A robot lifts sample trays from below with a flat fork. Mass counts: the arm's payload leaves 0.58 kg for it.

Datum: the tool mount's face, on the tool's centreline. y runs out along the fork.

- It is fixed under the lower edge of a plate 10 mm thick, from y = 0 to 10. The edge has M5 threads at x = 0 and ±17, and 4 mm dowels at x = ±30, all at y = 5.
- Two 6 mm m6 pins, 15 mm proud, locate the tray at x = ±26, y = 292.
- The passage under a tray is 88 mm wide. With the pins' height taken off, 20 mm of height remain.
- Load: a 1.5 kg tray, its middle at y = 170. The tip should droop less than 0.5 mm.
- After a refit, the pins must return to within 0.2 mm.
- One per robot, 120 a year.

The fork is a flat outline with a few exact holes, so it is laser-cut from 10 mm aluminium plate, then drilled and reamed in a jig. It is 76 mm wide, which leaves 6 mm each side in the passage.

A solid blade would weigh 0.67 kg. A 28 mm slot from y = 70 to the tip leaves two tines of 24 mm and brings it to 0.48 kg. Thickness is set by droop: with both tines bending from the plate's edge, the tray lowers the tip by about 0.2 mm. In 6 mm plate it would be 0.8 mm.

Two dowels in two round holes would fight over their spacing. So one dowel has a reamed hole, and the other a milled slot, 2 mm longer than wide, that points at it. The fork then goes on without force and comes back to the same place. The tray pins are pressed into holes reamed 0.03 mm under size. The tips taper over 20 mm, to find their way under a tray.

CAD program (CadQuery, mm):

```python
"""Tray fork."""

import cadquery as cq

TOOL_T, TOOL_W = 10, 76
FORK_L, FORK_T, FORK_TINE, FORK_ROOT = 322, 10, 24, 70
FORK_SCREW_X, FORK_DOWEL_X, FORK_DOWEL = 17, 30, (4, 16)  # the fork is dowelled to the tool plate's milled edge
PRESS = 0.03  # a hole is reamed so much under the m6 pin that is pressed into it
DOWEL_FIT = 6 - PRESS
SLOT_PLAY = 0.02
SLOT_TRAVEL = 1
CLEARANCE = {3: 3.4, 4: 4.5, 5: 5.5, 6: 6.6, 8: 9}

FORK_SCREWS = [(k * FORK_SCREW_X, TOOL_T / 2) for k in (-1, 0, 1)]
FORK_ROOT_DOWELS = [(side * FORK_DOWEL_X, TOOL_T / 2) for side in (-1, 1)]
FORK_PINS = [(side * (TOOL_W - FORK_TINE) / 2, FORK_L - 30) for side in (-1, 1)]  # they locate the tray


def make_tray_fork():
    """Lies flat: y runs from its root to its tips."""
    half, inner = TOOL_W / 2, TOOL_W / 2 - FORK_TINE
    slot_d = FORK_DOWEL[0] + SLOT_PLAY
    return (
        cq.Workplane("XY")
        .polyline([(-half, -6), (half, -6), (half, FORK_L - 20), (half - 6, FORK_L), (6 - half, FORK_L), (-half, FORK_L - 20)])
        .close()
        .extrude(FORK_T)
        .faces(">Z")
        .workplane(origin=(0, 0, FORK_T))
        .pushPoints([(0, FORK_L)])
        .slot2D(2 * (FORK_L - FORK_ROOT), 2 * inner, 90)
        .cutThruAll()
        .pushPoints(FORK_SCREWS)
        .hole(CLEARANCE[5])
        # the reamed hole locates the piece, and the slot only keeps it from turning
        .pushPoints(FORK_ROOT_DOWELS[:1])
        .hole(FORK_DOWEL[0])
        .pushPoints(FORK_ROOT_DOWELS[1:])
        .slot2D(2 * SLOT_TRAVEL + slot_d, slot_d)
        .cutThruAll()
        .pushPoints(FORK_PINS)
        .hole(DOWEL_FIT)
    )


result = make_tray_fork()
```
